- The removable, leg-side wall of a sealed hub-motor wheel. It turns with the wheel and holds one of its two bearings and the shaft seal.
- Datum: the drum's end face, on which it seats; plus is toward the leg.
- Drum: Ø111 bore, flared to Ø112 over the first 0.85 mm; eight M3 tapped holes on Ø117. A magnet ring inside the bore ends at -6.5.
- The tyre surrounds the cover with a Ø129.1 opening, its side at +5.5.
- Bearing 30 × 42 × 7, from -3.5 to +3.5; shaft seal 30 × 42 × 6, from +4.5 to +10.5. The leg begins at +13.5.
- Standing parts: a hub web up to -5, within radius 37; windings up to -3.5, radii 37 to 48.
- Bearing load 1.2 kN radially. Mud and water outside, IP67.
- 1,000 a year.

This wall has to centre the bearing on the drum, so spigot and bearing seat are turned in one chucking from 6061-T6 bar; milling and anodising follow.

A 2.8 mm land on the Ø110.95 spigot centres the cover. Behind it a groove, Ø108.8 × 2, squeezes a 1.5 mm O-ring by 27%. The screws stand outside that ring, so their holes need no sealing. The spigot stops 0.3 mm short of the magnet ring, and the cover seats on the drum first.

The bearing straddles the plate's inner face, which carries its 1.2 kN mostly in the plate's own plane. A 1 mm land of Ø39 separates its seat from the seal's.

The plate is 5.5 mm thick. Eight pockets 3.5 mm deep take out about 55 g and leave ribs that run out to the screws. The screw heads sit in recesses 3.2 mm deep, below the face. A Ø46 boss, blended into the plate, surrounds the seal and stays 3 mm clear of the leg.

The model, in FreeCAD:

```python
"""Cover, built about the wheel's axis z, with +z toward the leg.

z = 0 is the middle of the tyre; the drum's end face, the brief's datum, is at z = 17.5.
"""

import math

import FreeCAD as App
import Part
from FreeCAD import Vector

RUN_PLAY = 0.05  # spigots g7 in H7
BEARING_FIT = 0.01  # turning outer rings in M7 seats; bonded too, as the seats grow when warm
LEAD_IN = 0.5
EDGE_BREAK = 0.3
TYRE_W = 46
RIM_D = 129
RIM_BEVEL = 1
FACE_Z = TYRE_W / 2
WALL_Z = 17.5  # inner side of the plate, which seats on the drum's end face
BOSS_D = 46
BOSS_Z = 28
BOSS_BLEND = 3
POCKETS = 8
POCKET_IN_R = 28
POCKET_OUT_R = 57.7
POCKET_IN_CORNER = 8
POCKET_OUT_CORNER = 10
POCKET_BEVEL = 1.6
POCKET_BLEND = 0.76
POCKET_DEPTH = 3.5
RIB_W = 8
SCREW_PCD = 117
SCREW_RECESS_D = 7
SCREW_RECESS_DEPTH = 3.2
SCREW_CLEAR_D = 3.4
RING_D = 111
BIG_BEARING = (30, 42, 7)  # 6806
SEAT_CORNER = 0.2  # at the foot of the bearing's shoulder; a 6806 allows R0.3 at most
BIG_BEARING_Z = 14
SEAL_W = 6
ORING_GROOVE = (1.1, 2)  # depth and width of the standard static radial groove; the rings go in with silicone grease
SPIGOT_Z = 11.3
SPIGOT_PILOT = 2.8  # the land that centres the cover, ahead of the O-ring
SPIGOT_BORE = 105
ORING_GROOVE_D = RING_D - 2 * ORING_GROOVE[0]
ORING_GROOVE_Z = SPIGOT_Z + LEAD_IN + SPIGOT_PILOT
COVER_BOSS_D = 48
COVER_LAND_D = 39
AXIS = Vector(0, 0, 1)


def polar(r, angle, z=0):
    return Vector(r * math.cos(math.radians(angle)), r * math.sin(math.radians(angle)), z)


def edges_at(shape, z):
    return [e for e in shape.Edges if abs(e.CenterOfMass.z - z) < 0.001]


def circles_at(shape, r, z):
    return [e for e in edges_at(shape, z) if isinstance(e.Curve, Part.Circle) and abs(e.Curve.Radius - r) < 0.001]


def revolved(points):
    """A closed outline of (radius, z), revolved about the axis."""
    outline = [Vector(r, 0, z) for r, z in points]
    section = Part.Face(Part.makePolygon(outline + outline[:1]))
    return section.revolve(Vector(0, 0, 0), AXIS, 360)


def petal():
    """One pocket of a side face, about +x."""
    half = 180 / POCKETS
    side = half + 90  # from a corner's centre square to the rib
    in_r = POCKET_IN_R + POCKET_IN_CORNER
    out_r = POCKET_OUT_R - POCKET_OUT_CORNER
    in_angle = half - math.degrees(math.asin((RIB_W / 2 + POCKET_IN_CORNER) / in_r))
    out_angle = half - math.degrees(math.asin((RIB_W / 2 + POCKET_OUT_CORNER) / out_r))
    in_centre, out_centre = polar(in_r, in_angle), polar(out_r, out_angle)
    upper = [
        polar(POCKET_IN_R, in_angle),
        in_centre + polar(POCKET_IN_CORNER, (in_angle + 180 + side) / 2),
        in_centre + polar(POCKET_IN_CORNER, side),
        out_centre + polar(POCKET_OUT_CORNER, side),
        out_centre + polar(POCKET_OUT_CORNER, (side + out_angle) / 2),
        polar(POCKET_OUT_R, out_angle),
    ]
    lower = [Vector(p.x, -p.y, 0) for p in upper]
    curves = [
        Part.Arc(upper[0], upper[1], upper[2]),
        Part.LineSegment(upper[2], upper[3]),
        Part.Arc(upper[3], upper[4], upper[5]),
        Part.Arc(upper[5], Vector(POCKET_OUT_R, 0, 0), lower[5]),
        Part.Arc(lower[5], lower[4], lower[3]),
        Part.LineSegment(lower[3], lower[2]),
        Part.Arc(lower[2], lower[1], lower[0]),
        Part.Arc(lower[0], Vector(POCKET_IN_R, 0, 0), upper[0]),
    ]
    return Part.Face(Part.Wire([c.toShape() for c in curves]))


def side_plate():
    """The plate: rim and bevelled pockets."""
    rim = RIM_D / 2
    floor_z = FACE_Z - POCKET_DEPTH
    plate = revolved([(0, WALL_Z), (rim, WALL_Z), (rim, FACE_Z - RIM_BEVEL), (rim - RIM_BEVEL, FACE_Z), (0, FACE_Z)])
    pocket = petal().translated(Vector(0, 0, floor_z)).extrude(Vector(0, 0, POCKET_DEPTH))
    for i in range(POCKETS):
        plate = plate.cut(pocket.rotated(Vector(0, 0, 0), AXIS, (i + 0.5) * 360 / POCKETS))
    plate = plate.makeFillet(POCKET_BLEND, edges_at(plate, floor_z))
    # The rim's edge is a full circle, with a single vertex
    mouths = [e for e in edges_at(plate, FACE_Z) if len(e.Vertexes) == 2]
    return plate.makeChamfer(POCKET_BEVEL, mouths)


seat, seal, land, spigot = (BIG_BEARING[1] - BEARING_FIT) / 2, BIG_BEARING[1] / 2, COVER_LAND_D / 2, (RING_D - RUN_PLAY) / 2
groove, groove_top = ORING_GROOVE_D / 2, ORING_GROOVE_Z + ORING_GROOVE[1]
bearing_top, seal_floor = BIG_BEARING_Z + BIG_BEARING[2], BOSS_Z - SEAL_W

boss = Part.makeCylinder(BOSS_D / 2, BOSS_Z - FACE_Z, Vector(0, 0, FACE_Z))
cover = side_plate().fuse(boss).removeSplitter()
cover = cover.makeFillet(BOSS_BLEND, circles_at(cover, BOSS_D / 2, FACE_Z))
cover = cover.makeChamfer(EDGE_BREAK, circles_at(cover, BOSS_D / 2, BOSS_Z))

# Spigot with the O-ring's groove, and the bearing's boss
spigot_ring = revolved([(SPIGOT_BORE / 2, WALL_Z), (SPIGOT_BORE / 2, SPIGOT_Z), (spigot - EDGE_BREAK, SPIGOT_Z), (spigot, SPIGOT_Z + LEAD_IN), (spigot, ORING_GROOVE_Z),
                        (groove, ORING_GROOVE_Z), (groove, groove_top), (spigot, groove_top), (spigot, WALL_Z)])
bearing_boss = Part.makeCylinder(COVER_BOSS_D / 2, WALL_Z - BIG_BEARING_Z, Vector(0, 0, BIG_BEARING_Z))
cover = cover.fuse(spigot_ring).fuse(bearing_boss).removeSplitter()

# Seats of the 6806 bearing (M7) and of the 30 x 42 seal (H8), with a land between them
seats = revolved([(0, BIG_BEARING_Z), (seat + LEAD_IN, BIG_BEARING_Z), (seat, BIG_BEARING_Z + LEAD_IN), (seat, bearing_top), (land, bearing_top), (land, seal_floor),
                  (seal, seal_floor), (seal, BOSS_Z - LEAD_IN), (seal + EDGE_BREAK, BOSS_Z), (0, BOSS_Z)])
cover = cover.cut(seats)
cover = cover.makeFillet(SEAT_CORNER, circles_at(cover, seat, bearing_top))

for i in range(POCKETS):
    angle = i * 360 / POCKETS
    clear = Part.makeCylinder(SCREW_CLEAR_D / 2, FACE_Z - WALL_Z, polar(SCREW_PCD / 2, angle, WALL_Z))
    recess = Part.makeCylinder(SCREW_RECESS_D / 2, SCREW_RECESS_DEPTH, polar(SCREW_PCD / 2, angle, FACE_Z - SCREW_RECESS_DEPTH))
    cover = cover.cut(clear.fuse(recess))

result = cover.removeSplitter()
Part.show(result)
```
